One gloved hand pushes a slitting cutter along a sheet metal brake, draws it back and lifts it off its rail. This is the handle for that hand. Sizes are in mm: y back from the brake's clamping nose, z up from sheet level.

- It stands near the cutter's trailing end, centred 24 from that end, and may be up to 48 wide.
- Front seat: the cutter's blade plate, an upright face at y −53, free from z 70 to 100.
- Rear seat: the top of the carriage, level at z 117 round y 44. From y 20 forward the carriage falls to z 106 at y −27. From there its lip runs on over the blade plate to y −53, where it stands from z 100 to 104, flush with the plate's face.
- Behind, the brake's locking bar begins at y 124. Knuckles must stay clear of it.
- Loads: 80 N along the rail, square to y; 5 kg when lifted.
- Rain, dust, frost and sun.
- Yearly need: 400.

The hand pushes sideways along the rail, so the grip is a bar across the travel, from front to back. It runs from z 144 to about 170 and is 32 wide, with edges of R5.5 for the palm. Below it is a window about 100 long, and at least 27 high over the carriage, for gloved fingers.

Both ends are held. A foot, 12 thick under its screw, lies on the blade plate, and a post 18 thick stands on the carriage, so a sideways push cannot twist the bar on a single screw. The post ends at y 53, 71 in front of the locking bar.

This bow curves in front and has thick and thin places, which suits sand casting at 400 a year. Its sides taper 2° from a parting in the middle. Only the two seats are milled, in one set-up, so they stay square to each other. An M8 screw holds the foot and a sunk M6 the post. The grip is powder coated.

CAD program (CadQuery, mm):

```python
"""Cutter grip."""

import cadquery as cq

clear_m6 = 6.6
clear_m8 = 9
draft = 2
cast_stock = 2
cut_y = -40
body_t = 26
body_front = cut_y - body_t / 2
cutter_grip_w = 32
cutter_grip_top = 170
grip_foot_t, grip_toe, grip_bolt_z, grip_spot_d = 12, 70, 82, 16
grip_post_y, grip_post_w, grip_post_seat, grip_sink_d = 44, 18, 160, 11
grip_neck_z, grip_brow, grip_bow_r, grip_edge_r = 105, (-76, 166, 10), 50, 5.5
grip_window, grip_window_r = (-68, 144, 8), 45
carriage_top = 117


def cutter_grip_casting():
    """Drafted from the parting in its middle, with stock on both seats."""
    foot, sole = body_front - grip_foot_t - cast_stock, body_front + 4
    post_front, post_back, post_sole = grip_post_y - grip_post_w / 2, grip_post_y + grip_post_w / 2, carriage_top - 7
    r = grip_edge_r + 1.5
    outline = (
        cq.Workplane("XY")
        .moveTo(sole, grip_toe)
        .lineTo(foot, grip_toe)
        .lineTo(foot, grip_neck_z)
        .radiusArc(grip_brow[:2], grip_bow_r)
        .lineTo(post_back, cutter_grip_top)
        .lineTo(post_back, post_sole)
        .lineTo(post_front, post_sole)
        .lineTo(post_front, grip_window[1])
        .lineTo(*grip_window[:2])
        .radiusArc((sole, grip_neck_z), -grip_window_r)
        .close()
        .val()
    )
    corners = [
        (sole, grip_toe, r), (foot, grip_toe, r), (foot, grip_neck_z, 2 * r), grip_brow,
        (post_back, cutter_grip_top, 10), (post_back, post_sole, r), (post_front, post_sole, r), (post_front, grip_window[1], r),
        grip_window, (sole, grip_neck_z, r),
    ]
    profile = cq.Sketch().face(outline)
    for u, v, radius in corners:
        profile = profile.reset().vertices(cq.selectors.NearestToPointSelector((u, v, 0))).fillet(radius)
    return (
        cq.Workplane("YZ")
        .placeSketch(profile.reset())
        .extrude(cutter_grip_w / 2, taper=draft)
        .faces(">X")
        .edges()
        .fillet(grip_edge_r)
        .mirror("YZ", union=True)
    )


spot = 2 * cast_stock

# Milled seats on the blade body and the carriage
blade_seat = cq.Workplane("XY", origin=(0, body_front, grip_toe)).box(
    cutter_grip_w, 10, carriage_top - grip_toe, centered=(True, False, False)
)
carriage_seat = cq.Workplane("XY", origin=(0, grip_post_y, carriage_top - 10)).box(
    cutter_grip_w, 2 * grip_post_w, 10, centered=(True, True, False)
)

result = (
    cutter_grip_casting()
    .cut(blade_seat)
    .cut(carriage_seat)
    .copyWorkplane(cq.Workplane("XZ", origin=(0, body_front - grip_foot_t - spot, grip_bolt_z)))
    .cboreHole(clear_m8, grip_spot_d, spot, grip_foot_t + spot)
    .copyWorkplane(cq.Workplane("XY", origin=(0, grip_post_y, cutter_grip_top)))
    .cboreHole(clear_m6, grip_sink_d, cutter_grip_top - grip_post_seat, cutter_grip_top - carriage_top)
)
```
